Behind the plastic deck of a meter socket, a conductor must lead a pulse signal of up to 1 A from a small contact to a side terminal. With the contact's M4 screw as origin, x outward and y up, the terminal's M4 screw is at (42.1, 36); the first screw comes from the front and needs a thread here, the second comes from behind and passes through, and both places bear on brass sleeves 7 mm across. In between stand a round plastic well, 14 mm across, at (20.6, 25.5), and a 2 mm insulating rib that runs through (8.1, -11), (8.1, 7), (29.1, 7), (38.1, 25) and (57.1, 25), while near the terminal an outer wall lies at y = 41; each socket uses one on the right and one mirrored on the left, 8,000 a year in all.

A straight bar between the two screws would run into both the rib and the well, so the link goes round: 12 mm up, 26 mm across, then outward in two slanting legs between them. It stays at least 1 mm clear of both.

It is a flat brass blank, stamped and tinned. Being flat, it can be turned over, so one tool serves the right and the left side.

Thickness follows from the thread: 2.5 mm gives the contact's M4 screw 3.5 turns, and no nut is needed behind the deck. The legs are 4 mm wide, which makes 10 mm², far more than 1 A needs.

Round pads of 9 mm at both ends cover the 7 mm sleeves, so the screws clamp metal on metal. The far pad has a 4.5 mm clearance hole, because that screw finds its thread in the terminal.

CAD program (build123d, mm):

```python
"""Pulse link. PULSE_WAY counts from the socket's centre, x outward and y up; the finished part has its origin at the threaded hole and y toward the far hole."""

from build123d import *

CLEAR_M4 = 4.5
JAW_ROW = 36.5
FENCE_X = 48.5
SMALL_PITCH = 15.9
SMALL_FOOT = 11
SIDE_X = 58
SIDE_OUT = 47
LINK_T, LINK_W, LINK_PAD = 2.5, 4, 9  # thickness, width of the legs, diameter of the pads
PULSE_WAY = [(SMALL_PITCH, SMALL_FOOT), (SMALL_PITCH, 23), (42, 23), (FENCE_X, JAW_ROW), (SIDE_X, SIDE_OUT)]
UP = (Align.CENTER, Align.CENTER, Align.MIN)
CUT = Mode.SUBTRACT


def pin(places, d, low, high, mode=CUT):
    with Locations([(x, y, low) for x, y in places]):
        Cylinder(d / 2, high - low, align=UP, mode=mode)


def along(way):
    """From a way's start, with y toward its end."""
    return Plane(way[0], x_dir=(Vector(way[-1]) - Vector(way[0])).rotate(Axis.Z, -90)).location


way = PULSE_WAY

points = [(along(way).inverse() * Pos(*p)).position for p in way]
with BuildPart() as strap:
    with BuildSketch():
        for start, end in zip(points, points[1:]):
            SlotCenterPoint((start + end) / 2, end, LINK_W)
        with Locations(points[0], points[-1]):
            Circle(LINK_PAD / 2)
    extrude(amount=LINK_T)
    pin([(0, 0)], 4, 0, LINK_T)
    pin([(0, points[-1].Y)], CLEAR_M4, 0, LINK_T)

result = strap.part
```
